Six ball joints carry the small moving platform of a delta picking robot, and a turning tool spindle hangs from it. Datum is the tool axis in the plane of the balls. The ball centres lie in three pairs, 100 mm apart, on lines 74 mm from the axis and 120° apart; each ball's stud has an M10 thread and seats 31 mm from the ball's centre. Two 20 × 47 × 14 mm bearings sit back to back from z = −14 to 14, and a cap of 76 mm diameter closes them from above with four M4 screws on a 62 mm circle. A 4 mm pin from below, 36 mm off the axis, locks the tool at zero. The platform accelerates at 47 m/s² all day, so every gram counts; a rod may push with 1,050 N. The hall is dry, and 60 are needed a year.

Weight and the position of six studs decide this part. It is milled from 6061-T6 plate, 32 mm thick, which just holds the 28 mm bearing stack and its lip.

Three lobes, each 38 mm wide, put the studs' seats where the balls need them. Each lobe has one M10 thread straight through, so both studs of a pair share an axis. The lobe's end is rounded at R16 about that axis.

The 47 mm seat is bored 30 mm deep from above and ends on a 2 mm lip with a 41 mm opening. Both bearings thus go in from one side into one bore and stay in line. Between the lobes the outline draws in to 44 mm from the axis, which leaves 20.5 mm of metal round the bearings and a full face under the cap. R20 blends join waist and lobes.

An 18 mm hole through each lobe, between bearing and stud thread, saves 22 g apiece.

CAD program (CadQuery, mm):

```python
"""Platform."""

import math
import cadquery as cq


def sin(a): return math.sin(math.radians(a))


def cos(a): return math.cos(math.radians(a))


def tan(a): return math.tan(math.radians(a))


def polar(r, a): return r * cos(a), r * sin(a)


def circle_of(d, count, first=0): return [polar(d / 2, first + 360 * k / count) for k in range(count)]


def turned(a, r, t): return r * cos(a) - t * sin(a), r * sin(a) + t * cos(a)


WRIST_R = 74
LEAD = 0.5  # lead-in of bores and spigots
ARM_W = 38
PLATFORM_T, PLATFORM_WAIST, PLATFORM_BLEND, PLATFORM_HOLE, PLATFORM_HOLE_R = 32, 44, 20, 18, 50
BEARING = (20, 47, 14)
BEARING_LIP = 41
BEARING_FLOOR = -BEARING[2]
RING_SCREWS = circle_of(62, 4, 15)
TOOL_ZERO, TOOL_ZERO_D = 36, 4  # a mastering pin passes up through the tool into the platform
PITCH = {3: 0.5, 4: 0.7, 5: 0.8, 6: 1, 8: 1.25, 10: 1.5, 12: 1.75, 16: 2}
CORE = {3: 2.5, 4: 3.3, 5: 4.2, 6: 5, 8: 6.8, 10: 8.5, 12: 10.2}


def turned_shape(*points):
    """Radii and heights of a turned shape."""
    return cq.Workplane("XZ").polyline(points).close().revolve(360, (0, 0, 0), (0, 1, 0))


def stepped(*steps):
    """The outline (r, z) of a row of diameters, each (d, from, to)."""
    return [point for d, start, end in steps for point in ((d / 2, start), (d / 2, end))]


def seat(d, depth):
    """A bore with its lead-in, down from z = 0."""
    return turned_shape((0, 0), (d / 2 + LEAD, 0), (d / 2, -LEAD), (d / 2, -depth), (0, -depth))


def blind_thread(m, depth):
    """A tapped hole down from z = 0, drilled two pitches deeper."""
    floor = -depth - 2 * PITCH[m]
    return turned_shape((0, 0), *stepped((m, 0, -depth), (CORE[m], -depth, floor)), (0, floor - CORE[m] / 2 / tan(70)))


RING_TAPPED, PLATFORM_ZERO, PLATFORM_REAMED = 9, polar(TOOL_ZERO, 60), 10


def platform_outline():
    half, tip = ARM_W / 2, WRIST_R + PLATFORM_T / 2
    root = (PLATFORM_WAIST - half * sin(60)) / cos(60)
    return [turned(a, r, t) for a in (0, 120, 240) for r, t in ((root, -half), (tip, -half), (tip, half), (root, half))]


platform = (
    cq.Workplane("XY", origin=(0, 0, -PLATFORM_T / 2))
    .polyline(platform_outline())
    .close()
    .extrude(PLATFORM_T)
    .edges("|Z")
    .filter(lambda e: math.hypot(e.Center().x, e.Center().y) < WRIST_R)
    .fillet(PLATFORM_BLEND)
)

# rounded arm ends and their wrist bores
arm_side = cq.Workplane("XZ", origin=(0, ARM_W / 2, 0))
arm_end = (
    arm_side.moveTo(WRIST_R, PLATFORM_T / 2)
    .threePointArc((WRIST_R + PLATFORM_T / 2, 0), (WRIST_R, -PLATFORM_T / 2))
    .lineTo(WRIST_R, -PLATFORM_T)
    .lineTo(WRIST_R + PLATFORM_T, -PLATFORM_T)
    .lineTo(WRIST_R + PLATFORM_T, PLATFORM_T)
    .lineTo(WRIST_R, PLATFORM_T)
    .close()
    .extrude(ARM_W)
)
wrist_bore = cq.Workplane("XZ", origin=(0, ARM_W / 2, 0)).center(WRIST_R, 0).circle(10 / 2).extrude(ARM_W)
for a in (0, 120, 240):
    platform = platform.cut(arm_end.rotate((0, 0, 0), (0, 0, 1), a))
    platform = platform.cut(wrist_bore.rotate((0, 0, 0), (0, 0, 1), a))

# bearing seat, lightening holes and ring screws
platform = (
    platform.cut(seat(BEARING[1], PLATFORM_T / 2 - BEARING_FLOOR).translate((0, 0, PLATFORM_T / 2)))
    .copyWorkplane(cq.Workplane("XY", origin=(0, 0, PLATFORM_T / 2)))
    .hole(BEARING_LIP)
    .polarArray(PLATFORM_HOLE_R, 0, 360, 3)
    .hole(PLATFORM_HOLE)
)
for x, y in RING_SCREWS:
    platform = platform.cut(blind_thread(4, RING_TAPPED).translate((x, y, PLATFORM_T / 2)))

platform = platform.cut(
    seat(TOOL_ZERO_D, PLATFORM_REAMED)
    .rotate((0, 0, 0), (1, 0, 0), 180)
    .translate((*PLATFORM_ZERO, -PLATFORM_T / 2))
)

result = platform
```
